Two robot eyelids sit on one brass shaft and have to blink together. You design the toothed part that drives the shaft. Datum: the shaft's axis, x 0 midway between the eyes, y rearward.

The shaft is 3.2 mm across with two flats, 2.0 mm apart. The lids' inner hubs face each other at x −10.8 and 10.8, and have to stay apart. An acetal pinion with 13 teeth of module 0.8, shifted by +0.3, spans x −12.9 to −6.9. Its axis is 18.4 mm from the shaft, up and to the rear. The lids swing 70° in all, and the fitter must be able to find the middle of that swing. There the shaft's flats face the pinion, to within 1°.

If somebody forces a lid, the drive slips at 60 mN m on the pinion, which is 152 mN m on your part. Indoors, light grease, 30,000 a year.

The spacing gives the wheel: 18.4 × 2 / 0.8 − 13 = 33 teeth. For a 70° swing I keep nine of them, which span 98°. They are 3 mm wide. At slip the tooth force is 60 / 5.2 = 11.5 N. The teeth are 1.26 mm thick at the root and 1.8 mm high, so with all of it on one tip the root sees 6 × 11.5 × 1.8 / (3 × 1.26²) = 26 MPa, which still suits PA6 running on an acetal pinion.

The shaft's flats are the harder spot. A keyed seat only as long as the teeth would see over 50 MPa at 152 mN m. So the hub runs on and keys the shaft over 7 mm, which brings the pressure to about 22 MPa. Beyond that the bore is round and loose, to ease the shaft in.

The hub continues as a thin sleeve to x 10.6. It fills the gap between the lids with 0.2 mm at each end, so it also serves as their spacer. A dimple behind the middle tooth marks mid-swing.

The model, in build123d:

```python
"""Lid sector. Its hub sheathes the shaft between the two lids, and grips it under the teeth; the middle tooth points to +y."""

from math import acos, cos, degrees, pi, radians, sin, sqrt, tan
from build123d import *

X, Y, Z = Vector(1, 0, 0), Vector(0, 1, 0), Vector(0, 0, 1)
SIDES = (-1, 1)
FINE_DRAFT = 0.6
GRIP = 0.06
MARK = 0.3
COARSE = 0.8
LID_TEETH = 33
PINION_SHIFT = 0.3
EYE_X = 26.8
LID_HUB_X = (13.4, 16)
LID_SHAFT_D = 3.2
LID_SHAFT_FLATS = 2
LID_SECTOR_HUB = 5.4
LID_SECTOR_SEAT = 7
LID_SECTOR_X = EYE_X - LID_HUB_X[1] - 0.2


def slope(angle):
    return tan(radians(angle))


def polar(r, angle):
    return Vector(r * cos(radians(angle)), r * sin(radians(angle)))


def cut(*tools):
    add(list(tools), mode=Mode.SUBTRACT)


def post(at, d, length, way=Z, draft=0):
    """A round post or hole from `at` along `way`, narrowing by its draft."""
    plane = Plane(at, z_dir=way)
    return Solid.make_cone(d / 2, d / 2 - length * slope(draft), length, plane) if draft else Solid.make_cylinder(d / 2, length, plane)


def block(x, y, z, way=Z, draft=0):
    """A block between the limits x, y and z, narrowing toward `way` by its draft."""
    box = Solid.make_box(*(abs(b - a) for a, b in (x, y, z)), Plane((min(x), min(y), min(z))))
    if not draft:
        return box
    root = min(box.faces(), key=lambda f: f.center().dot(way))
    return Solid.extrude_taper(-root, way * abs(box.bounding_box().size.dot(way)), draft)


def lead_in(at, d, way):
    """The chamfer at the mouth of a bore that runs along `way`."""
    return post(at, d + 0.6, 0.4, way, 45)


PROFILE = Plane.YZ  # x to the rear, y up, normal to the right


def gear(module, teeth, shift=0, count=None, hub=0):
    """An involute wheel with a tooth on +x, or a sector of `count` teeth that closes round a hub of that diameter."""
    pitch = module * teeth / 2
    base, root, tip = pitch * cos(radians(20)), pitch - module * (1.25 - shift), pitch + module * (1 + shift - 0.1 * (shift > 0))
    involute = lambda r: degrees(sqrt(max(r / base, 1) ** 2 - 1) - acos(min(base / r, 1)))
    thickness = module * (pi / 2 + 2 * shift * slope(20) - 0.1)
    half = lambda r: degrees(thickness / 2 / pitch) + involute(pitch) - involute(r)
    foot = base if base > root + 0.1 else root
    radii, step, edges = (foot, (2 * foot + tip) / 3, tip), 360 / teeth, []
    middles = [step * (k - ((count or 1) - 1) / 2) for k in range(count or teeth)]
    for a in middles:
        edges += [Edge.make_three_point_arc(*(polar(r, a + s * half(r)) for r in radii)) for s in SIDES]
        edges.append(Edge.make_line(*(polar(tip, a + s * half(tip)) for s in SIDES)))
        if foot > root:
            edges += [Edge.make_line(polar(root, a + s * half(foot)), polar(foot, a + s * half(foot))) for s in SIDES]
        if not count or a < middles[-1]:
            edges.append(Edge.make_line(polar(root, a + half(foot)), polar(root, a + step - half(foot))))
    if count:
        end = middles[-1] + half(foot)
        touch = end + degrees(acos(hub / 2 / root))
        edges += [Edge.make_line(polar(root, s * end), polar(hub / 2, s * touch)) for s in SIDES]
        edges.append(Edge.make_three_point_arc(polar(hub / 2, touch), polar(hub / 2, 180), polar(hub / 2, -touch)))
    face = Face(Wire.combine(edges)[0])
    return face if face.normal_at().Z > 0 else -face


def toothed(z, height, *sizes, **sector):
    return Solid.extrude(Pos(0, 0, z) * gear(*sizes, **sector), Z * height)


def dimple(at, way):
    """The timing mark behind the middle tooth of a sector."""
    return post(at, 1.4, MARK, way, 30)


def along(at, way, across=None):
    """A place whose z axis points along `way`."""
    return Location(Plane(origin=at, x_dir=across, z_dir=way))


def two_flats(start, end, grip=0):
    """The lid shaft's section, along x; it keys the lids and their sector to one another."""
    with BuildPart() as bar:
        with BuildSketch(PROFILE.offset(start)):
            Circle((LID_SHAFT_D - grip) / 2)
            Rectangle(LID_SHAFT_FLATS - grip, 2 * LID_SHAFT_D, mode=Mode.INTERSECT)
        extrude(amount=end - start)
    return bar.part


def keyed_mouth(x, way):
    """The lead-in of a bore for the lid shaft."""
    return lead_in((x, 0, 0), LID_SHAFT_D, X * way) & block((x, x + way * 0.4), (-LID_SHAFT_FLATS / 2 - 0.3, LID_SHAFT_FLATS / 2 + 0.3), (-4, 4), X * way, 45)


face, seat = along((-LID_SECTOR_X, 0, 0), X, Y), LID_SECTOR_SEAT - LID_SECTOR_X
with BuildPart() as sector:
    add(face * toothed(0, 3, COARSE, LID_TEETH, -PINION_SHIFT, count=9, hub=LID_SECTOR_HUB))
    add(post((LID_SECTOR_X, 0, 0), LID_SECTOR_HUB - 0.4, 2 * LID_SECTOR_X - 3, -X, -FINE_DRAFT))
    cut(two_flats(-LID_SECTOR_X, seat, GRIP), post((seat, 0, 0), LID_SHAFT_D + 0.1, LID_SECTOR_X - seat, X, -FINE_DRAFT))
    cut(keyed_mouth(-LID_SECTOR_X, 1), dimple((-LID_SECTOR_X, 10.5, 0), X))

result = sector.part
```
